- Seals a motor's power-cable outlet to IP67: between a metal cap and the motor's flat side, and round the cable.
- Datum: middle of the cap's front edge on the flat; x rearward, z up.
- Cap: foot 28.5 x 44 mm with a 2.2 mm rim, held 1 mm above the flat by round stops, 5.4 mm across, at x = 6.3 and 24.3, y = ±17.8.
- Cable: 7.4 mm, parallel to the flat at z = 5.5, entering through an arched opening 9.3 mm wide in the cap's front wall.
- From x = 2.8 to 9 the cap presses two ribs onto the cable from above and from the sides; the cable needs support beneath it there.
- The cores go down through a 10 mm hole at x = 20, y = 0, which must stay free, as must its bush's collar, 11.6 mm across.
- The cable's earth lug is screwed to the bare flat at x = 15.3, y = 16, under a washer 6 mm across; no rubber may get under it. Its barrel, 3.1 mm across, slants inward and rearward at 55° to the x axis and ends at x = 20.2, y = 9; it must stay free too.
- Oil mist and coolant outside. 20,000 a year.

Two separate seals would meet at the cap's front wall and leak in the corner between them. So gasket and cable grommet are one moulding, in oil-resistant NBR.

- The flat part follows the cap's rim and is 1.25 mm thick. The stops pass through it and let the cap squeeze it to 1.0 mm, or 20%, however hard the screws are driven.
- The grommet is an arch 9.8 mm wide in the 9.3 mm opening, so it is squeezed by 0.25 mm a side. Its 7.15 mm bore grips the 7.4 mm cable.
- Outside the wall a wider collar, 1.5 mm long, keeps the grommet from being pushed in.
- Behind the grommet a bed runs on to x = 9, with a round hollow that sits 0.5 mm tighter than the cable. It backs the jacket while the ribs bite from the other side.
- The middle is left open for the cores, with a bay on each side from x = 11.8 to 18.8; the one at +y, as moulded, clears the earth lug's washer by 0.5 mm or more and, with its rounded rear corner, the lug's barrel by 0.3 mm. The squeeze can spread the rubber across these gaps, so the lug must be screwed down before the gasket goes on; the rubber can then touch the lug but not get under it.

CAD program (build123d, mm):

```python
"""Power gasket."""

from math import radians, tan
from build123d import *

CAP_W = 44
CAP_WALL = 2
CAP_SCREW_Y = 17.8
CAP_RECESS_W = 6.6
GASKET_T, GASKET_SQUEEZE, CAP_STOP_D = 1, 0.25, 5.4
GROMMET_L = 2.8
GRIP_END = 9
GRIP_W = 12.6
GRIP_BITE = 0.5
GRIP_BED_H = 3.6
POWER = dict(at=87, length=28.5, corner=1.2, facet=0, brow=0.9, slope_from=20.5, screws=(6.3, 24.3), recesses=(6.3,), bay=(11.8, 18.8), grip=True,
             cable=7.4, cable_h=5.5, grommet=9.8, collar=1.5, hole_at=20)


def slope(depth, draft):
    return depth * tan(radians(draft))


def outline(points, plane=Plane.XY):
    """A closed outline through (x, y) or (x, y, corner radius)."""
    area = sum(a[0] * b[1] - b[0] * a[1] for a, b in zip(points, points[1:] + points[:1]))
    with BuildSketch() as sketch:
        Polygon(*[p[:2] for p in points][::1 if area > 0 else -1], align=None)
        for x, y, radius in (p for p in points if len(p) > 2):
            fillet(sketch.vertices().sort_by_distance((x, y, 0))[0], radius)
    return plane * sketch.face()


def cap_holes(cap):
    return [(x, side * CAP_SCREW_Y) for x in cap["screws"] for side in (1, -1)]


def cap_plan(cap, inset=0, z=0):
    """The cap's foot, with round corners or with a facet on each."""
    front, rear, half, facet, radius = inset, cap["length"] - inset, CAP_W / 2 - inset, cap["facet"], cap["corner"]
    side = [(front, half - facet), (front + facet, half), (rear - facet, half), (rear, half - facet)] if facet else [(front, half), (rear, half)]
    return outline([(x, y, radius) for x, y in side] + [(x, -y, radius) for x, y in reversed(side)], Plane.XY.offset(z))


def cap_room(cap, z=0):
    """Plan of the room for the cores, with a bay on each side if there are two pairs of screws, and the clamp's block."""
    front, rear, half, bay = CAP_WALL + 0.2, cap["length"] - CAP_WALL - 0.2, CAP_SCREW_Y - CAP_RECESS_W / 2 - CAP_WALL, CAP_W / 2 - CAP_WALL - 0.2
    side = [(front, half, 1.5), (rear, half, 1.5)]
    if cap["bay"]:
        start, end = cap["bay"]
        side[1:1] = [(start, half, 2.5), (start, bay, 1.2), (end, bay, 1.2), (end, half, 2.5)]
    if cap["grip"]:
        side[:0] = [(GRIP_END, GRIP_W / 2, 1), (front, GRIP_W / 2, 1.5)]
    return outline(side + [(x, -y, r) for x, y, r in reversed(side)], Plane.XY.offset(z))


def arch(width, middle, x, foot=0):
    """A round-topped opening across the cable, at x."""
    with BuildSketch(Plane.YZ.offset(x)) as sketch:
        with Locations((0, middle)):
            Circle(width / 2)
        splay = slope(middle - foot, 5)
        Polygon((-width / 2 - splay, foot), (width / 2 + splay, foot), (width / 2, middle), (-width / 2, middle), align=None)
    return sketch.sketch


cap = POWER

with BuildPart() as gasket:
    with BuildSketch():
        add(cap_plan(cap, 0.1))
        add(cap_room(cap), mode=Mode.SUBTRACT)
        with Locations(*cap_holes(cap)):
            Circle(CAP_STOP_D / 2, mode=Mode.SUBTRACT)
    extrude(amount=GASKET_T + GASKET_SQUEEZE)
    extrude(arch(cap["grommet"], cap["cable_h"], 0), GROMMET_L)
    extrude(arch(cap["grommet"] + 1.2, cap["cable_h"], 0), -cap["collar"])
    with BuildSketch(Plane.YZ):
        with Locations((0, cap["cable_h"])):
            Circle((cap["cable"] - GASKET_SQUEEZE) / 2)
    extrude(amount=10, both=True, mode=Mode.SUBTRACT)
    if cap["grip"]:
        bed = cap["cable"] - 2 * GRIP_BITE
        with BuildSketch(Plane.YZ.offset(GROMMET_L)):
            Rectangle(bed, GRIP_BED_H, align=(Align.CENTER, Align.MIN))
            with Locations((0, cap["cable_h"])):
                Circle(bed / 2, mode=Mode.SUBTRACT)
        extrude(amount=GRIP_END - GROMMET_L)

result = gasket.part
```
